- Damper that opens and shuts four air inlets in the side of a charcoal bowl.
- Datum: middle of the row of inlets, on the outer wall; x along the row.
- Inlets: four 18 mm holes at 39 mm pitch.
- Guides: two fixed screws at x = ±92, shoulder diameter 6.5. Under each head a sprung washer, 10 mm across, presses the damper on the wall with 7.8 N.
- Room: a leg wire at x = 122; the wall is flat for 19 mm below the row and 50 above.
- Moved by one finger, 15 N at most, and stays where it is left. Both end positions must be felt.
- Wall at 300 C; rain and grease.
- Two per grill, 100,000 a year.

I stamp it as one strip of 0.8 mm 304, 213 x 28 mm, which needs no coat that would rub off. Its openings match the inlets, and a 19 mm stroke brings solid metal over each 18 mm hole with 0.5 to 1 mm to spare. It shuts by moving away from the leg wire.

Two slots, 6.7 mm wide for the 6.5 shoulders, guide it, and their ends are the stops. Rubbing on two faces at two screws, it needs 2 x 2 x 7.8 x 0.1 to 0.25 = 3 to 8 N. Dry or greasy extremes need a test.

The finger tab, 17 wide and 13 high, is turned out of the second opening, so nothing has to be riveted on. It hides about a quarter of that inlet. Flanges 3.6 mm high along both edges keep the thin strip straight.

The tab is not safe for a bare finger. It is bare steel, only 13 mm high, on a wall at 300 C, so it gets over 200 C, and metal at 70 C already burns skin in about a second. It must be moved with a heat-resistant barbecue glove. So I stamp the hot-surface sign into the strip right beside the tab, a triangle 17 mm wide and 0.2 mm deep, with no paint to wear off. The sign can't name the glove, so I ask the writer of the grill's manual to put this among its safety warnings: "The air dampers burn bare skin. Move them only with a heat-resistant barbecue glove."

The model, in FreeCAD:

```python
"""Slider. Its origin is the middle of the four air openings, on the face that lies on the bowl."""

import math

import FreeCAD as App
import Part
from FreeCAD import Vector

AIR_D = 18
AIR_PITCH = 39
SLIDER_L, SLIDER_W, SLIDER_T, SLIDER_FLANGE, SLIDER_R, FLANGE_CORNER = 213, 28, 0.8, 3.6, 0.8, 1.5
STROKE, GUIDE_PITCH = 19, 184
SLOT_W = 6.7
WINDOW_X, WINDOW_W = -30, 19.5  # the second opening, out of which the finger tab is turned
FINGER_X, FINGER_W, FINGER_H, FINGER_NOSE = -14, 17, 13, 5.5
MARK_X, MARK_D, MARK_LINE, MARK_DEPTH = -1, 20, 0.7, 0.2  # hot-surface sign beside the finger tab, which burns a bare finger
AIR_HOLES = [(i * AIR_PITCH, 0) for i in (-1.5, -0.5, 0.5, 1.5)]
GUIDE_HOLES = [(way * GUIDE_PITCH / 2, 0) for way in (-1, 1)]


def prism(edges, direction):
    """A closed outline of edges, extruded."""
    return Part.Face(Part.Wire(edges)).extrude(direction)


def rounded_box(width, z, radius):
    """A box as long as the slider, with its two long bottom edges rounded."""
    corner = Vector((STROKE - SLIDER_L) / 2, -width / 2, z)
    box = Part.makeBox(SLIDER_L, width, SLIDER_FLANGE, corner)
    edges = [e for e in box.Edges if e.Length > width + 1 and e.CenterOfMass.z < z + 0.01]
    return box.makeFillet(radius, edges)


def slider_window():
    """The second air opening, with a relief on each side of the finger tab's root."""
    relief = (WINDOW_W - FINGER_W) / 2
    back = WINDOW_X + FINGER_NOSE
    relief_x, relief_y = FINGER_X + relief / 2, (FINGER_W + relief) / 2
    a = Vector(back, -WINDOW_W / 2, 0)
    b = Vector(FINGER_X, -WINDOW_W / 2, 0)
    c = Vector(FINGER_X, -FINGER_W / 2, 0)
    d = Vector(FINGER_X, FINGER_W / 2, 0)
    e = Vector(FINGER_X, WINDOW_W / 2, 0)
    f = Vector(back, WINDOW_W / 2, 0)
    return prism(
        [
            Part.makeLine(a, b),
            Part.Arc(b, Vector(relief_x, -relief_y, 0), c).toShape(),
            Part.makeLine(c, d),
            Part.Arc(d, Vector(relief_x, relief_y, 0), e).toShape(),
            Part.makeLine(e, f),
            Part.Arc(f, Vector(WINDOW_X, 0, 0), a).toShape(),
        ],
        Vector(0, 0, SLIDER_T),
    )


def guide_slot(x, y):
    """A slot that runs from a guide hole over the stroke."""
    r = SLOT_W / 2
    a, b = Vector(x, y - r, 0), Vector(x + STROKE, y - r, 0)
    c, d = Vector(x + STROKE, y + r, 0), Vector(x, y + r, 0)
    return prism(
        [
            Part.makeLine(a, b),
            Part.Arc(b, Vector(x + STROKE + r, y, 0), c).toShape(),
            Part.makeLine(c, d),
            Part.Arc(d, Vector(x - r, y, 0), a).toShape(),
        ],
        Vector(0, 0, SLIDER_T),
    )


def mark_triangle(diameter):
    """A triangle that points to +y, with its corners on the diameter."""
    r = diameter / 2
    angles = [math.radians(a) for a in (90, 210, 330, 90)]
    outline = Part.makePolygon([Vector(r * math.cos(a), r * math.sin(a), 0) for a in angles])
    return Part.Face(outline).extrude(Vector(0, 0, MARK_DEPTH))


def hot_mark():
    """The hot-surface sign, stamped into the outer face: three waves over a bar, in a triangle."""
    half = MARK_LINE / 2
    triangle = mark_triangle(MARK_D).cut(mark_triangle(0.75 * MARK_D))
    bar = Part.makeBox(6, MARK_LINE, MARK_DEPTH, Vector(-3, -2.55 - half, 0))
    a, b, c = Vector(-half, -1.6, 0), Vector(-half, 0.2, 0), Vector(-half, 2, 0)
    d, e, f = Vector(half, 2, 0), Vector(half, 0.2, 0), Vector(half, -1.6, 0)
    wave = prism(
        [
            Part.Arc(a, Vector(-half - 0.4, -0.7, 0), b).toShape(),
            Part.Arc(b, Vector(-half + 0.4, 1.1, 0), c).toShape(),
            Part.makeLine(c, d),
            Part.Arc(d, Vector(half + 0.4, 1.1, 0), e).toShape(),
            Part.Arc(e, Vector(half - 0.4, -0.7, 0), f).toShape(),
            Part.makeLine(f, a),
        ],
        Vector(0, 0, MARK_DEPTH),
    )
    waves = [wave.translated(Vector(x, 0, 0)) for x in (-2, 0, 2)]
    move = Vector(MARK_X, -MARK_D / 8, SLIDER_T - MARK_DEPTH)
    return [shape.translated(move) for shape in (triangle, bar, *waves)]


tab = FINGER_X - SLIDER_R - SLIDER_T
channel = rounded_box(SLIDER_W - 2 * SLIDER_T, SLIDER_T, SLIDER_R)
slider = rounded_box(SLIDER_W, 0, SLIDER_R + SLIDER_T).cut(channel)
flange_corners = [
    e for e in slider.Edges if e.Length < SLIDER_W and e.CenterOfMass.z > SLIDER_FLANGE - 0.01
]
slider = slider.makeFillet(FLANGE_CORNER, flange_corners)

air_holes = [
    Part.makeCylinder(AIR_D / 2, SLIDER_T, Vector(x, y, 0))
    for x, y in [AIR_HOLES[0], *AIR_HOLES[2:]]
]
guide_slots = [guide_slot(x, y) for x, y in GUIDE_HOLES]
slider = slider.cut([slider_window(), *air_holes, *guide_slots, *hot_mark()])

# Finger tab, turned out of the window
side = -FINGER_W / 2
bend = SLIDER_R + SLIDER_T
diagonal = math.sqrt(0.5)
outer_mid = Vector(FINGER_X - bend * diagonal, side, bend - bend * diagonal)
inner_mid = Vector(FINGER_X - SLIDER_R * diagonal, side, bend - SLIDER_R * diagonal)
p1 = Vector(tab, side, FINGER_H - FINGER_NOSE)
p2 = Vector(tab, side, bend)
p3 = Vector(FINGER_X, side, 0)
p4 = Vector(FINGER_X + 1, side, 0)
p5 = Vector(FINGER_X + 1, side, SLIDER_T)
p6 = Vector(FINGER_X, side, SLIDER_T)
p7 = Vector(tab + SLIDER_T, side, bend)
p8 = Vector(tab + SLIDER_T, side, FINGER_H - FINGER_NOSE)
finger = prism(
    [
        Part.makeLine(p1, p2),
        Part.Arc(p2, outer_mid, p3).toShape(),
        Part.makeLine(p3, p4),
        Part.makeLine(p4, p5),
        Part.makeLine(p5, p6),
        Part.Arc(p6, inner_mid, p7).toShape(),
        Part.makeLine(p7, p8),
        Part.makeLine(p8, p1),
    ],
    Vector(0, FINGER_W, 0),
)
nose_end = Vector(tab, FINGER_W / 2, FINGER_H - FINGER_NOSE)
nose = prism(
    [
        Part.Arc(p1, Vector(tab, 0, FINGER_H), nose_end).toShape(),
        Part.makeLine(nose_end, p1),
    ],
    Vector(SLIDER_T, 0, 0),
)

result = slider.fuse(finger.fuse(nose)).removeSplitter()
Part.show(result)
```
